A carton scale stands on a welded four-legged frame. This is the upright at each rear corner.

- Height 420 from its lower end, which is the datum.
- Two rails with 40 x 40 end faces meet it at right angles, with their middles at 90, and two more at 400. Their outer faces are to lie flush with the leg's.
- A levelling foot with an M16 stem enters from below. Its nut, 24 across flats, sits inside the leg just above the lower end, and the stem can reach 135 up.
- End plates that close both ends are cut to suit the leg.
- Load: at worst 2400 N straight down, if one leg carries the machine, a carton and a leaning person.
- Dry hall, wiped daily with damp cloths.
- 400 a year.

The foot's stem and nut have to go up inside, so the leg is a tube. A 40 square section matches the rails and gives them flat, flush faces to weld to. With 1.5 walls the bore is 37, and the M16 nut measures about 28 across its corners, so it goes in freely.

Strength doesn't set the wall. The section has 225 mm², and 2400 N makes 11 MPa.

I use 304 stainless because it welds well and needs no paint under daily wiping. The piece is sawn square to 420, which brings its top level with the upper rails, and has no holes. The end plates close it after welding.

The part in CadQuery (millimetres):

```python
"""Rear leg."""

import cadquery as cq

TUBE = 40
TUBE_WALL = 1.5
TUBE_R = 3
STAND_Z0 = 130
STAND_Z1 = 550


def tube_section():
    inner = TUBE - 2 * TUBE_WALL
    return (
        cq.Sketch()
        .rect(TUBE, TUBE)
        .vertices()
        .fillet(TUBE_R)
        .reset()
        .face(cq.Sketch().rect(inner, inner).vertices().fillet(TUBE_R - TUBE_WALL), mode="s")
    )


def leg(length):
    """A tube that stands on z = 0."""
    return cq.Workplane("XY").placeSketch(tube_section()).extrude(length)


def make_rear_leg():
    return leg(STAND_Z1 - STAND_Z0)


result = make_rear_leg()
```
